The front wheels of a small car hang on a free-swinging arm, and this link forms one side of it. Two 2 mm steel rods pass through it, 19 mm apart: the pivot in the car's nose and the front axle. Both must turn freely in it.

Measured from the car's middle, the nose's outer face is at 11.9 mm and the front wheel's inner face at 14.8 mm, and the link swings between them. It goes 137 degrees up and down from straight ahead. At either end the wheel's teeth meet a drive wheel and stop it.

With the arm folded under and a hand pressing on the car, the link is squeezed lengthwise with about 15 N. Classroom use, 40,000 a year.

This is a flat strut with two holes, so laser-cut plywood is enough.

The gap between nose and wheel is 2.9 mm. A 2.5 mm sheet leaves 0.2 mm a side, which lets the arm fall under its own weight yet keeps it from wandering sideways. The holes are 2.3 mm for the 2 mm rods, 19 mm apart, and need no bushes at this load: 15/(2 × 2.5) = 3 MPa on the wood.

The outline is 26 x 10 mm. That leaves 2.35 mm of wood beyond each hole at the ends and 3.85 mm beside it. The corners have a 3 mm radius, so no sharp corner swings past a child's finger.

The outline is symmetrical, so the link can't be fitted the wrong way round.

The model, in CadQuery:

```python
"""Arm link."""

import cadquery as cq

PLY = 2.5
RUNNING_HOLE = 2.3  # for the 2 mm rods
LINK_PITCH, LINK_L, LINK_W, LINK_R = 19, 26, 10, 3

link = (
    cq.Workplane("XY")
    .rect(LINK_L, LINK_W)
    .extrude(PLY)
    .edges("|Z")
    .fillet(LINK_R)
    .faces(">Z")
    .workplane(origin=(0, 0, PLY))
    .pushPoints([(-LINK_PITCH / 2, 0), (LINK_PITCH / 2, 0)])
    .hole(RUNNING_HOLE)
)

result = link
```
